- The hollow motor shaft inside a robot's shoulder joint.
- Datum: its gear end, z toward the brake.
- Wave generator with a 14 mm D bore: z = 0 to 9.4, bonded.
- Ball bearings 15 × 21 × 4 at z = 11.2 to 15.2 and 37.4 to 41.4, each put on from its own end.
- Magnet ring, bore 33, 19 long: z = 17.2 to 36.2, bonded, put on from the brake end.
- Brake hub with a 14 mm D bore: z = 43.7 to 57.7. It must slide on without force. An encoder ring follows, to 59.7. Each D bore's flat is 0.48 mm deep.
- The front bearing's housing, 25 mm across, reaches z = 15.2.
- A 10 mm cable tube turns slowly inside.
- 800 rpm; 1.05 N m, 1.6 at peak.
- Sealed and dry. 50 a year.

The cable tube needs an 11 mm bore and the D bores allow 14 mm outside. That leaves 1.5 mm of wall, and 1.0 under the flats. I take C45, drilled through and turned from both ends.

The diameters step down toward each end, so every piece reaches its seat without scraping over another's. The bearing seats are 15.01 mm for a light press fit. The ends are 13.97 mm, so wave generator and brake hub slide on by hand and no press force passes the bearings.

A 35.5 mm collar stops the magnet ring. It starts at z = 15.7, half a millimetre behind the front bearing's housing.

Flats 0.5 mm deep drive both ends. At 1.6 N m the edge pressure on the gear's flat is 12 × 1,600 / (5.2² × 9.4) = 76 MPa, against a yield of at least 305. Both flats are milled in one set-up.

The part in OpenSCAD (millimetres):

```openscad
// Shoulder rotor shaft. z runs from the joint housing's output face: the gear end, the brief's datum, lies at z = 34.3.

$fn = 96;
eps = 0.01;

TIGHT = 0.01;  // a journal over its bearing's bore
JOURNAL = 15;
SHAFT_END = 14;
SHAFT_BORE = 11;
SHAFT_FLAT = 0.5;
MAGNET_T = 2;
BRAKE_SEAT = SHAFT_END - 0.03;  // the brake's hub slides on, so that no force passes the rotor's bearings
SHIELD_T = 3;
BRAKE_T = 14;
WAVE_FITTED = 0.8;
CHAMFER = 0.4;

// The inside of the arm joint, along z from the housing's output face.
face = 10;  // of the hub, under the flexspline
cup = 24;  // from the flexspline's boss to the circular spline
spline_width = 10;
motor_stack = 19;
rotor_bore = 33;
small_rotor_bore = 17;
end_winding = 3;

spline_seat = face + cup;
flange = spline_seat + spline_width;
stack = flange + 4.5 + end_winding;
shield = stack + motor_stack + end_winding + 1;
brake = shield + SHIELD_T;

seat = rotor_bore - 0.03;
shoulder = small_rotor_bore - 0.03;
front = flange + 5.5;
back = shield - 2 - WAVE_FITTED;

// From the shoulder to the end: for the wave generator, and for the brake's hub and the encoder ring.
gear = flange - 0.3;
start = spline_seat + 0.3;
hub = brake + 0.5;
end = brake + BRAKE_T + 0.5 + MAGNET_T;

bonded = SHAFT_END - 0.03;
journal = JOURNAL + TIGHT;

// A turned piece, from [diameter, z].
module turned(points) {
    rotate_extrude()
        polygon([for (p = points) [p[0] / 2, p[1]]]);
}

// Runs up from z = 0, and out past the shaft's end.
module cut_flat(d, flat, length) {
    translate([-d, d / 2 - flat, 0])
        cube([2 * d, d / 2 + flat, length + eps]);
}

difference() {
    turned([
        [SHAFT_BORE, start],
        [bonded - 2 * CHAMFER, start],
        [bonded, start + CHAMFER],
        [bonded, gear],
        [journal, gear],
        [journal, front],
        [shoulder, front],
        [shoulder, stack - 1.5],
        [seat + 2.5, stack - 1.5],
        [seat + 2.5, stack],
        [seat, stack],
        [seat, stack + motor_stack],
        [shoulder, stack + motor_stack],
        [shoulder, back],
        [journal, back],
        [journal, hub],
        [BRAKE_SEAT, hub],
        [BRAKE_SEAT, end - CHAMFER],
        [BRAKE_SEAT - 2 * CHAMFER, end],
        [SHAFT_BORE, end]
    ]);

    translate([0, 0, gear])
        mirror([0, 0, 1])
            cut_flat(SHAFT_END, SHAFT_FLAT, gear - start);
    translate([0, 0, hub])
        cut_flat(SHAFT_END, SHAFT_FLAT, end - hub);
}
```
